The turning core of a servo motor is a stack of these sheets, 170 long, on a steel shaft. Magnets are glued round it.

- Shaft seat: 56.05 diameter. The stack must sit tight on it.
- Key: 10 wide, standing 3 proud of the shaft.
- Magnets: eight poles, with an inside radius of 55.5. A stator yoke 12 mm deep takes up the same flux.
- Torque 175 N m at peak, speed up to 2000 r/min. Low inertia is welcome.
- The stator's own sheets, 0.5 thick with a bore of 123, are needed in the same number.
- 2,500 stacks a year.

The stator's sheets leave a waste disc of 123, and this sheet needs only 111. So it is stamped from that disc, in the same die and from the same 0.5 M400-50A strip, and takes no steel of its own. A stack holds 340.

The bore is 56, 0.05 under the seat, for a press fit. The keyway is 10.06 wide and leaves 0.3 above the key, so the key drives on its flanks only.

Eight 10 mm holes on an 84 circle take about 0.8 kg out of the stack. Across a hole, 17.5 mm of iron remains between bore and rim, more than the stator yoke's 12, so the flux is not throttled.

The model, in build123d:

```python
"""Rotor lamination."""

from build123d import *

SHEET_T = 0.5
CORE_D = 111
CORE_BORE = 56
CORE_HOLES, CORE_HOLE_D, CORE_HOLE_CIRCLE = 8, 10, 84
KEY_DEPTH = 5
CORE_KEY = (10, 8, 160)


def outline(points, plane=Plane.XY):
    """A sketch through corners (x, y), or (x, y, radius) where one is rounded."""
    with BuildSketch(plane) as sketch:
        with BuildLine():
            Polyline(*[p[:2] for p in points], close=True)
        make_face()
        for x, y, radius in (p for p in points if len(p) == 3):
            fillet(sketch.vertices().sort_by_distance((x, y, 0))[0], radius)
    return sketch.sketch


def core_bore_keyway():
    """The corners of the rotor sheets' keyway."""
    w, foot = CORE_KEY[0] / 2 + 0.03, CORE_BORE / 2 - KEY_DEPTH + CORE_KEY[1] + 0.3
    return [(w, 3 - CORE_BORE / 2), (-w, 3 - CORE_BORE / 2), (-w, -foot, 0.3), (w, -foot, 0.3)]


with BuildPart() as sheet:
    with BuildSketch():
        Circle(CORE_D / 2)
        Circle(CORE_BORE / 2, mode=Mode.SUBTRACT)
        add(outline(core_bore_keyway()), mode=Mode.SUBTRACT)
        with PolarLocations(CORE_HOLE_CIRCLE / 2, CORE_HOLES, 180 / CORE_HOLES):
            Circle(CORE_HOLE_D / 2, mode=Mode.SUBTRACT)
    extrude(amount=SHEET_T)

result = sheet.part
```
